A drone's payload hangs from collars on its four legs. This one fits two of them, so we need 100 a year.

Datum: the point on the leg's axis at the height of the hanger's upper hole. The leg is a 16 mm tube with a 1 mm wall, leaning 20° from upright, its foot outward. It has a 3.4 mm hole straight through, fore and aft, 6 mm down the leg from the datum. The hanger is an upright 6 mm plate, facing sideways; its inboard face lies 4.9 mm inboard of the datum. Its 4.2 mm hole is level with the datum, 21 mm to the right as seen from outside the aircraft, and the eye round it is 13 mm across.

A hard landing pulls the hanger down with 133 N. The collar mustn't slip or turn.

A leaning bore and an upright mounting face make an awkward block to mill, while sintered PA12 takes the shape as it is. The collar is 24 mm across and 22 long on the leg, with a 16.2 mm bore, which leaves 3.9 mm of wall.

A 1.5 mm slit faces outward. One M3 screw runs fore and aft through 8 mm bosses and the leg's own hole, so the same screw draws the collar shut and keeps it from sliding or turning. At 133 N it presses on the two tube walls with 133 / (2 × 3 × 1) = 22 MPa.

A lug, 16 high and 14 thick, gives the hanger its upright face, with a 4.2 mm hole for an M4 screw 21 mm to the side. From the collar's side the lever is 9 mm, and the lug bends at about 2 MPa. The hanger's eye clears the collar and its boss by about 2 mm, and a button head on that boss by about as much. The locknut goes on the other boss: 4 mm high, it would run into the eye by about 1 mm.

CAD program (build123d, mm):

```python
"""Mirrored leg collar."""

import functools
import math
from build123d import *

def tan(degrees):
    return math.tan(math.radians(degrees))


CLEAR = {3: 3.4, 4: 4.5, 5: 5.5}
CLOSE_HOLE = 4.2  # for the M4 screws that carry the payload
SLIT_W = 1.5
LEG_SPLAY = 20
LEG_Y = 62
SKID_X = 258
SKID_Z = 25
LEG_COLLAR_Z, LEG_COLLAR_D, LEG_COLLAR_H, LEG_COLLAR_BORE = 355, 24, 22, 16.2
HANGER_X = 133
HANGER_Y = 83
LUG_T = 14
COLLAR_BOLT_AT, COLLAR_BOSS_D = 6, 8  # a screw through collar and leg, outboard of the lug and below its hole, sets the height and draws the slit shut
LEG_COLLAR_X = SKID_X - (LEG_COLLAR_Z - SKID_Z) * tan(LEG_SPLAY)
ON_FLOOR = (Align.CENTER, Align.CENTER, Align.MIN)


def rod(d, length, at, along, mode=Mode.ADD):
    with Locations(Plane(origin=at, z_dir=along)):
        Cylinder(d / 2, length, align=ON_FLOOR, mode=mode)


def bore(d, depth, at, along):
    rod(d, depth, at, along, Mode.SUBTRACT)


@functools.cache
def make_leg_collar():
    """Upright about the point where the leg passes, for the front leg on +X; its slit faces outward."""
    leg = Plane.XY.rotated((0, -LEG_SPLAY, 0))
    face, lug_y, bolt = HANGER_X - LEG_COLLAR_X, LEG_Y - HANGER_Y, leg.from_local_coords((0, -LEG_COLLAR_D / 2, -COLLAR_BOLT_AT))
    with BuildPart() as collar:
        with Locations(leg):
            Cylinder(LEG_COLLAR_D / 2, LEG_COLLAR_H)
        with BuildSketch(Plane.YZ.offset(face)):
            SlotCenterPoint((lug_y / 2, 0), (lug_y, 0), LEG_COLLAR_H - 6)
        extrude(amount=-LUG_T)
        rod(COLLAR_BOSS_D, LEG_COLLAR_D + 1, bolt - (0, 0.5, 0), (0, 1, 0))
        with Locations(leg):
            Cylinder(LEG_COLLAR_BORE / 2, 2 * LEG_COLLAR_H, mode=Mode.SUBTRACT)
            Box(LEG_COLLAR_D, SLIT_W, 2 * LEG_COLLAR_H, align=(Align.MIN, Align.CENTER, Align.CENTER), mode=Mode.SUBTRACT)
        bore(CLEAR[3], LEG_COLLAR_D + 1, bolt - (0, 0.5, 0), (0, 1, 0))
        bore(CLOSE_HOLE, LUG_T, (face, lug_y, 0), (-1, 0, 0))
    return collar.part


with BuildPart() as collar:
    add(make_leg_collar())
    mirror(about=Plane.XZ, mode=Mode.REPLACE)

result = collar.part
```
